A drone's spray wand plugs into a tilting socket. This first length carries the wand and its water from the socket to a union. 150 a year. Datum: the tilt axis, measured along the wand, in mm.

- Socket: plain 14 mm bore from 60 (mouth) down to 17 (floor), then an M12 × 1 thread 12 mm deep. The thread holds the wand in and the bore takes the bending. The seal sits in the bore.
- Union: mouth at 167, floor at 182. First a plain 14.1 mm collar 5 mm deep, then an M14 × 1 thread. The wand's end must seat on the floor.
- Bending: 50 N m at the socket's mouth, 45 N m at the union's.
- Water: 28 MPa, 10 l/min.
- The wand is unscrewed at the socket for every journey. The union joint is permanent.

Bending decides this part. The bores fix the outside at 14 mm, so strength must come from the wall and the material. A 4 mm wall leaves a 6 mm waterway. At the socket's mouth 50 N m on 257 mm³ gives 195 MPa. At the root of the M14 thread, 45 N m on 195 mm³ gives about 230 MPa. Annealed 304 yields near 205 MPa, so the tube is bought cold drawn, with a certified 500 MPa, and is never heated.

It is sawn to 175 mm, then turned and threaded at both ends. The socket end has a 10 mm M12 × 1 spigot and a shoulder that seats on the floor. Behind it a 3 mm groove takes an O-ring and a back-up ring. The part inside the bore is turned to 13.95 mm, so it slides in by hand yet hardly rocks. The socket is 304 too, and stainless threads that are screwed together dry, journey after journey, gall and seize. So thread and bore are wiped clean and coated with anti-seize paste before every fitting. I chose a ceramic-filled silicone paste, as used on brake calipers, because mineral oil would swell the EPDM O-ring. A tube of it goes out with every wand, with the instruction to use it.

At the other end only the last 10 mm are threaded. The full 14 mm diameter then sits in the union's collar and shares the bending with the thread.

CAD program (OpenSCAD, mm):

```openscad
// Lance stem, the wand's first length. z runs toward the union from the spigot's tip, which lies 7 mm from the tilt axis.

$fn = 96;
eps = 0.01;

FINE = 1;
PORT_D = 12;  // 304 in a 304 socket: silicone-based anti-seize paste before every fitting
SPIGOT_L = 10;
HOLDER_FLOOR = 17;
HOLDER_MOUTH = 60;
STEM_D = 14;
STEM_WALL = 4;
STEM_SEAL_AT = 14.5;
STEM_GROOVE = [11.6, 3];  // for an O-ring and, on its dry side, a back-up ring
UNION_AT = 167;
UNION_LAP = 15;
STEM_SPAN = [HOLDER_FLOOR - SPIGOT_L, UNION_AT + UNION_LAP];

// Revolves [diameter, z] points about z.
module spin(profile) {
    rotate_extrude()
        polygon([for (p = profile) [p[0] / 2, p[1]]]);
}

module groove(d, z0, z1) {
    spin([[d, z0], [2 * d, z0], [2 * d, z1], [d, z1]]);
}

// Closes a turned profile on its axis.
function solid_of(profile) =
    [[0, profile[0][1]], each profile, [0, profile[len(profile) - 1][1]]];

// A threaded spigot from its tip up to its shoulder: chamfer, thread, relief.
function male_end(d, pitch, tip, shoulder) =
    let (relief = shoulder - 2 * pitch, core = d - 1.5 * pitch)
    [[core, tip], [d, tip + 0.75 * pitch], [d, relief], [core, relief], [core, shoulder]];

STEM_L = STEM_SPAN[1] - STEM_SPAN[0];
STEM_PILOT = HOLDER_MOUTH - STEM_SPAN[0] + 1;
STEM_PROFILE = [
    each male_end(PORT_D, FINE, 0, SPIGOT_L),
    [STEM_D - 0.6, SPIGOT_L],
    [STEM_D - 0.05, SPIGOT_L + 0.7],
    [STEM_D - 0.05, STEM_PILOT],
    [STEM_D, STEM_PILOT + 1],
    [STEM_D, STEM_L - 0.7],
    [STEM_D - 1.4, STEM_L]
];

module stem() {
    difference() {
        spin(solid_of(STEM_PROFILE));
        groove(STEM_GROOVE[0], STEM_SEAL_AT - STEM_GROOVE[1] / 2, STEM_SEAL_AT + STEM_GROOVE[1] / 2);
        translate([0, 0, -eps])
            cylinder(d = STEM_D - 2 * STEM_WALL, h = STEM_L + 2 * eps);
    }
}

stem();
```
